- Roof of a robot's instrument box, and the base of its roof sensors.
- Datum: x across from the middle, y along the robot.
- Frame: inner faces at x = ±30, y = -155 and 135, with slots 3.2 mm wide and 5 mm deep all round.
- Antenna cover: four 2.9 mm screws from below at x = ±24, y = -3 and 128.
- Mast: an M4 screw at x = 13, y = 115.
- Sensor holder: two 2.2 mm screws at (9.25, -116) and (-9.25, -146).
- Leads with USB plugs pass at (10, 62) and (0, -98), in split seals made for an 18 mm hole in 3 mm sheet.
- Load: 150 N down on the mast, spread by the cover's rib over x = ±28 at y = 115.
- Sun, dust, up to 35 K warmer than when built. Ten a year.

Slots on all four sides can hold the roof without a single screw, and they and the seals call for 3 mm sheet. I take acrylic and cut it by laser in one pass, holes included. Acrylic sold as 3 mm can be 3.3 mm thick or more, which won't enter a 3.2 mm slot, so the sheet is measured before it is cut and used only if it is nowhere over 3.1 mm.

The slots' floors lie 70 mm apart across and 300 mm along. The pane is 69.5 x 299 mm, so it stays at least 4 mm deep in the slots, even when pushed to one end, and still has room to grow. Along its length it gains about 0.5 mm on the aluminium frame in the sun, and it has 1 mm.

The push on the mast arrives 2 mm from the rails' faces, so the pane is pressed onto the slots' edges and hardly bent.

The screw holes are clearance holes of 2.6, 3.4 and 4.3 mm, because a thread in acrylic would start a crack. The two 18 mm holes let a USB plug through before the split seal closes round its lead.

The model, in CadQuery:

```python
"""Roof panel."""

import cadquery as cq

PROFILE = 15
BOX_W = 90
BOX_FRONT = -170
BOX_REAR = 150
BOX_L = BOX_REAR - BOX_FRONT
BOX_Y = (BOX_FRONT + BOX_REAR) / 2
RAIL_L = BOX_L - 2 * PROFILE
PANEL_T, TONGUE, PANEL_GROWTH = 3, 4.75, 0.5  # the long panels are cut short by what they grow in the sun
PANEL_L = RAIL_L - PANEL_GROWTH
SEAL_D = 18
HOLDER_Y = -131
HOLDER_LEG_X = 9.25
COVER_YS = (-8, 133)
COVER_SCREWS = [(x, y) for x in (-24, 24) for y in (COVER_YS[0] + 5, COVER_YS[1] - 5)]
ROOF_HOLE_AT = (10, 62)
IMU_HOLE_AT = (0, -98)
MAST_AT = (13, 115)
M3_CLEAR = 3.4
M4_CLEAR = 4.3
OPENING_W = BOX_W - 2 * PROFILE
HOLDER_SCREWS = [(side * HOLDER_LEG_X, HOLDER_Y + side * 15) for side in (-1, 1)]
width = OPENING_W
height = PANEL_L
centre = (0, BOX_Y)
holes = [(*ROOF_HOLE_AT, SEAL_D), (*IMU_HOLE_AT, SEAL_D), (*MAST_AT, M4_CLEAR), *[(*p, 2.6) for p in HOLDER_SCREWS], *[(*p, M3_CLEAR) for p in COVER_SCREWS]]

pane = (
    cq.Workplane("XY", origin=(*centre, 0))
    .box(width + 2 * TONGUE, height + 2 * TONGUE, PANEL_T, centered=(True, True, False))
    .edges("|Z")
    .fillet(1)
)
for u, v, d in holes:
    pane = pane.cut(cq.Workplane("XY").center(u, v).circle(d / 2).extrude(PANEL_T))

result = pane
```
